Join a motor to a gear case so that their shafts line up and the coupling between them is enclosed. Distances run from the motor's face.

The motor has a 250 mm flange, a spigot 180 across and 4 high, and four M12 threads on a 215 mm circle at 45°. Its shaft carries an 80 mm jaw coupling that ends 149 mm out, on the case's input shaft. The case offers a flat face with a recess 104 across and 5 deep, and four M10 threads 65 mm from the axis at 60, 120, 240 and 300°. The coupling must stay at least 3 mm clear of the recess's floor.

The motor weighs 110 kg, overhangs freely with its centre about 220 mm behind its face, and twists with 134 N m at peak. Our lathe takes up to 300 mm. Sixty a year.

The length follows from the coupling: 148 mm puts the recess's floor at 153, which is 4 mm past the coupling's end. The hanging motor makes 1,080 N × 0.37 m = 400 N m at the case joint, about 1.3 kN on each upper M10 screw.

It's a bell sand-cast in grey iron, which is stiff, damps noise and needs only a simple pattern at 60 a year. The wall is 12 to 13.5 mm with 1.5° of draft. Both ends are turned: a 180 mm recess takes the motor's spigot and a 104 mm spigot, 4 mm high, enters the case, so the shafts line up without adjustment.

The bell's flange at the motor end is 250 mm across and 16 mm thick where the M12 heads sit. The case end is a 16 mm floor with an 88 mm bore, 4 mm clear round the coupling. Its four M10 screws go in from inside before the motor is fitted, so the wall needs no windows.

CAD program (CadQuery, mm):

```python
"""Lantern."""

import math
import cadquery as cq

DRAFT = 1.5
LANTERN_L, LANTERN_D, LANTERN_PILOT, LANTERN_FLANGE = 148, 180, 104, 16  # the input jaw runs 4 clear of the case
MOTOR_FLANGE = 250
MOTOR_PILOT = 180
MOTOR_BOLTS = (215, 4)


def polar(radius, angle):
    return radius * math.cos(math.radians(angle)), radius * math.sin(math.radians(angle))


LANTERN_SCREWS = [polar(65, a) for a in (60, 120, 240, 300)]

PILOT_DEPTH = 5
LANTERN_BORE, LANTERN_ROOM, LANTERN_SPIGOT, LANTERN_SKIN = 88, 154, 4, 2
LANTERN_BAND, BOLT_SEAT_D, SCREW_SEAT_D = (LANTERN_D - 2, 25), 193, 148  # the band is turned to grip it by
LANTERN_PILOT_FIT, MOTOR_PILOT_FIT = LANTERN_PILOT - 0.05, MOTOR_PILOT + 0.02


def lantern_casting():
    """From the motor's face at z = 0 to the case."""
    flange, floor = LANTERN_FLANGE + LANTERN_SKIN, LANTERN_L - LANTERN_FLANGE - LANTERN_SKIN
    lean = (LANTERN_L - flange) * math.tan(math.radians(DRAFT))
    wall, room, rim = LANTERN_D / 2, LANTERN_ROOM / 2, MOTOR_FLANGE / 2
    top, bore = LANTERN_L, LANTERN_BORE / 2
    return (
        cq.Workplane("XZ")
        .polyline([(room + lean, 0), (rim, 0), (rim, flange), (wall + lean, flange), (wall, top), (bore, top), (bore, floor), (room, floor)])
        .close()
        .revolve(360, (0, 0, 0), (0, 1, 0))
        .edges("%CIRCLE")
        .filter(lambda e: min(abs(e.radius() - r) for r in (wall + lean, room)) < 0.01)
        .fillet(3)
    )


def ring(bore, d, width, z):
    return cq.Workplane("XY", origin=(0, 0, z)).circle(d / 2).circle(bore / 2).extrude(width)


lantern = (
    lantern_casting()
    .union(ring(LANTERN_BORE, LANTERN_PILOT_FIT, LANTERN_SPIGOT, LANTERN_L))
    .faces(">Z")
    .edges()
    .chamfer(0.5)
)
for d, z, length in ((BOLT_SEAT_D, LANTERN_FLANGE, 5), (LANTERN_BAND[0], LANTERN_L - LANTERN_BAND[1], LANTERN_BAND[1])):
    lantern = lantern.cut(ring(d, 2 * MOTOR_FLANGE, length, z))

lantern = (
    lantern
    .cut(cq.Workplane("XY").circle(SCREW_SEAT_D / 2).extrude(LANTERN_L - LANTERN_FLANGE))
    .cut(cq.Workplane("XY").circle(MOTOR_PILOT_FIT / 2).extrude(PILOT_DEPTH))
    .cut(cq.Workplane(obj=cq.Solid.makeCone(MOTOR_PILOT_FIT / 2 + 0.5, MOTOR_PILOT_FIT / 2, 0.5)))
    .copyWorkplane(cq.Workplane("XY", origin=(0, 0, LANTERN_L)))
    .pushPoints(LANTERN_SCREWS)
    .hole(11, LANTERN_FLANGE)
    .copyWorkplane(cq.Workplane("XY", origin=(0, 0, LANTERN_FLANGE)))
    .polarArray(MOTOR_BOLTS[0] / 2, 45, 360, MOTOR_BOLTS[1])
    .hole(13.5)
)

result = lantern
```
